- Joins a valve's hand lever to its stem and limits the travel to 90°. Heights run from the body's flat top; clock positions are seen from above, valve open, lever at 12. Clockwise shuts.
- Stem: 9.95 diameter, top at 10.5, flat 3.98 from the axis at 9 o'clock over the top 9.8. At 3 o'clock, height 7.25, a 90° dimple takes an M6 × 12 cone-point set screw.
- Bush flange, 18 across and 1 high, carries the hub, which must clear the body's flat.
- Stop pin in the body: 4 diameter, 4 high, 14 from the axis at 9 o'clock.
- Lever: rises 10°, spigot 9.95 × 10.5, then an M6 stud 12 long. Its shoulder before the stud sits 7.1 from the axis at height 17.5.
- Loads: 150 N at the lever's ball, 83 out; 890 N at the pin.
- Open air, hands, −30 to 150 °C. Keep it light.
- 1,500 a year.

Outside the vacuum, with low mass wanted, aluminium 6061-T6 serves, anodised black against handling. The hub is turned 36 mm across and 25 mm high, then milled.

Its upper 12 mm tapers at 10°, so the rising lever enters square to the surface. A socket 10 mm in bore and 10 mm deep takes the lever's bending; the M6 thread behind it only holds the rod in.

Underneath, a D-shaped hole fits the stem. The set screw at 3 o'clock presses the two flats together and fixes the height. A recess 0.75 mm deep over the 1 mm bush flange leaves 0.25 mm between hub and body.

The arc slot is 4.6 mm wide, so its sides clear the pin and only its ends touch, exactly 90° apart. It is 4.5 mm deep, which leaves 0.75 mm above the pin. The pin bears over about 4 × 3 mm, so 890 N makes 74 MPa, well below the alloy's yield.

The model, in OpenSCAD:

```openscad
// Hub. Heights run from its underside, 0.25 above the body's flat top; 12 o'clock is +y.

$fn = 96;

EDGE = 0.3;  // broken edges
TAP_DRILL = 5;  // for M6
STEM_BORE = 10;
COLLAR_T = 1;
HUB_D = 36;
HUB_H = 25;
SKIRT_H = 13;
RISE = 10;  // the hub's taper, and the slope of the lever that stands square on it
HUB_GAP = 0.25;
HUB_TOP_D = HUB_D - 2 * (HUB_H - SKIRT_H) * tan(RISE);
SET_M = 6;
SET_Z = 7;
SET_SINK = 7.4;
// D-shaped hole; the set screw presses the stem on its flat
SOCKET_DEPTH = 10.5;
SOCKET_X = -4;
SOCKET_R = 1.6;
COLLAR_SEAT_D = 18.4;
PIN_D = 4;
// the pin runs in an arc slot under the hub
STOP_R = 14;
SLOT_W = 4.6;
SLOT_DEPTH = 4.5;
TRAVEL = 90;
SLOT_INSET = (SLOT_W - PIN_D) / 2 / STOP_R * 180 / PI;  // the slot's sides clear the pin, its ends meet it
SLOT_START = 180 + SLOT_INSET;
SLOT_ARC = TRAVEL - 2 * SLOT_INSET;
ROD_D = 10;
ROD_SINK = 10;  // a bored socket in the hub takes the bending, the stud only keeps the rod in
STUD_M = 6;
STUD_TAP = 15;
STUD_DRILL = 17;
SLOT_STEPS = 24;
eps = 0.01;

module body() {
    rotate_extrude()
        polygon([
            [0, 0],
            [HUB_D / 2 - EDGE, 0],
            [HUB_D / 2, EDGE],
            [HUB_D / 2, SKIRT_H],
            [HUB_TOP_D / 2 + EDGE * sin(RISE), HUB_H - EDGE * cos(RISE)],
            [HUB_TOP_D / 2 - EDGE, HUB_H],
            [0, HUB_H]
        ]);
}

module socket() {
    hull() {
        intersection() {
            circle(d = STEM_BORE);
            translate([0, -STEM_BORE / 2]) square([STEM_BORE, STEM_BORE]);
        }
        for (side = [-1, 1])
            translate([SOCKET_X + SOCKET_R, side * (STEM_BORE / 2 - SOCKET_R)])
                circle(SOCKET_R);
    }
}

module pin_slot() {
    step = SLOT_ARC / SLOT_STEPS;
    for (i = [0 : SLOT_STEPS - 1])
        hull()
            for (a = [i, i + 1])
                rotate(SLOT_START + a * step)
                    translate([STOP_R, 0]) circle(d = SLOT_W);
}

// countersunk, from the hub's side to its axis
module set_screw_hole() {
    sink = (SET_SINK - SET_M) / 2;
    translate([0, 0, SET_Z]) rotate([0, 90, 0]) {
        cylinder(d = SET_M, h = HUB_D / 2 + eps);
        translate([0, 0, HUB_D / 2 - sink])
            cylinder(r1 = SET_M / 2, r2 = SET_SINK / 2 + eps, h = sink + eps);
    }
}

// the rod's socket; below its seat the stud's M6 thread, drawn as a plain 6 mm hole 15 deep, and its tap drill to 17
module lever_hole() {
    translate([0, (HUB_D + HUB_TOP_D) / 4, (SKIRT_H + HUB_H) / 2])
        rotate([RISE - 90, 0, 0])
            translate([0, 0, -ROD_SINK]) {
                cylinder(d = ROD_D, h = 2 * ROD_SINK);
                translate([0, 0, -STUD_TAP]) cylinder(d = STUD_M, h = STUD_TAP + eps);
                translate([0, 0, -STUD_DRILL]) cylinder(d = TAP_DRILL, h = STUD_DRILL + eps);
            }
}

module hub() {
    difference() {
        body();
        translate([0, 0, -eps]) {
            cylinder(d = COLLAR_SEAT_D, h = COLLAR_T - HUB_GAP + eps);
            linear_extrude(SOCKET_DEPTH + eps) socket();
            linear_extrude(SLOT_DEPTH + eps) pin_slot();
        }
        set_screw_hole();
        lever_hole();
    }
}

hub();
```
